Upright that carries the controls and the front ends of the guard rails on a one-person lifting platform.

- Datum: the top of its foot plate, on the upright's axis, x rearward. The plate reaches from x −32.5 to 63.5; screw heads leave 43 to each side.
- The underside of the console's base crosses the axis 984 up, tilted 26° with its front edge high.
- Rails bolt to both sides with plates 32 wide and M8 bolts, 12.5 ahead of the axis, at heights of 416, 476, 748 and 808.
- A tool box is fixed to the rear.
- Two cables, 12 and 6, run up inside from a 25 bush at the foot.
- A hand pulls the console with 110 N, 1.13 m up, in any direction.
- 200 a year; damp air.

The rails need flat sides, the console and tool box need something to weld to, and the cables need a duct. A rectangular tube is all of these. I choose 57 × 31.75 × 2.3 mild steel, with the long side along the platform.

The long side takes the rail plates: its flat reaches 25.1 ahead of the axis, 8 past the edge of the bolt holes. The plates reach 28.5, so their front 3.4 stands over the tube's rounded corner, which does no harm. The narrow side leaves 27.1 inside, wider than the 25 bush below it.

The weak direction is sideways. If the rails didn't help, 110 N × 1.13 m = 124 N m would act at the foot. With about 3,950 mm³ that is 31 MPa.

The top is sawn at 26°, so the console's base lies on the cut and gets its tilt without a bracket. The front edge is about 28 longer than the rear. Four 9 mm holes go through both sides for the rail bolts, drilled in a jig so that both rails come level.

CAD program (build123d, mm):

```python
"""Post."""

from build123d import *

SIDES = (-1, 1)
X, Y, Z = Vector(1, 0, 0), Vector(0, 1, 0), Vector(0, 0, 1)
UCP204 = dict(height=33.3, long=127, wide=38, bolts=95, foot=14, top=65, body=22, bore=20, ring=31, short=12.7, rim=28.2)
TOP_Z = 548
TREAD_T = 2.28
PIVOT_Z = TOP_Z + UCP204["height"]
ARM_H = 57.15
ARM_W = 31.75
STAGE = 65.2
HEAD_Z = PIVOT_Z + 2 * STAGE
HEAD_TUBE_H = 63.5
DECK_Z = HEAD_Z + HEAD_TUBE_H / 2
DECK_TOP = DECK_Z + TREAD_T
POST_X, POST_TOP, POST_WALL = -757.5, 1736, 2.3
FOOT_T = 6.35
POST_Z = DECK_TOP + FOOT_T
CONSOLE_TILT = 26
TOP_RAIL_Z = 1530
MID_RAIL_Z = 1198
RAIL_X = -770
RAIL_BOLTS = 60


def facing(x, y, z, way, across=None):
    """A place whose z axis points this way."""
    return Plane((x, y, z), x_dir=across or (Y if abs(way.X) > 0.9 else X), z_dir=way).location


def along_y(x, z):
    return facing(x, 0, z, Y)


def box_tube(w, h, wall, start, end, plane=Plane.YZ):
    """Rectangular tube from start to end along the plane's normal."""
    with BuildPart() as part:
        with BuildSketch(plane.offset(start)):
            RectangleRounded(w, h, 1.5 * wall)
            RectangleRounded(w - 2 * wall, h - 2 * wall, 0.5 * wall, mode=Mode.SUBTRACT)
        extrude(amount=end - start)
    return part.part


RAIL_BOLT_Z = [z + s * RAIL_BOLTS / 2 for z in (MID_RAIL_Z, TOP_RAIL_Z) for s in SIDES]

with BuildPart() as part:
    add(box_tube(ARM_H, ARM_W, POST_WALL, 0, POST_TOP - POST_Z + ARM_H, Plane.XY))
    split(bisect_by=Plane((0, 0, POST_TOP - POST_Z), z_dir=-Z.rotate(Axis.Y, CONSOLE_TILT)))
    with Locations([along_y(RAIL_X - POST_X, z - POST_Z) for z in RAIL_BOLT_Z]):
        Hole(4.5)

result = part.part
```
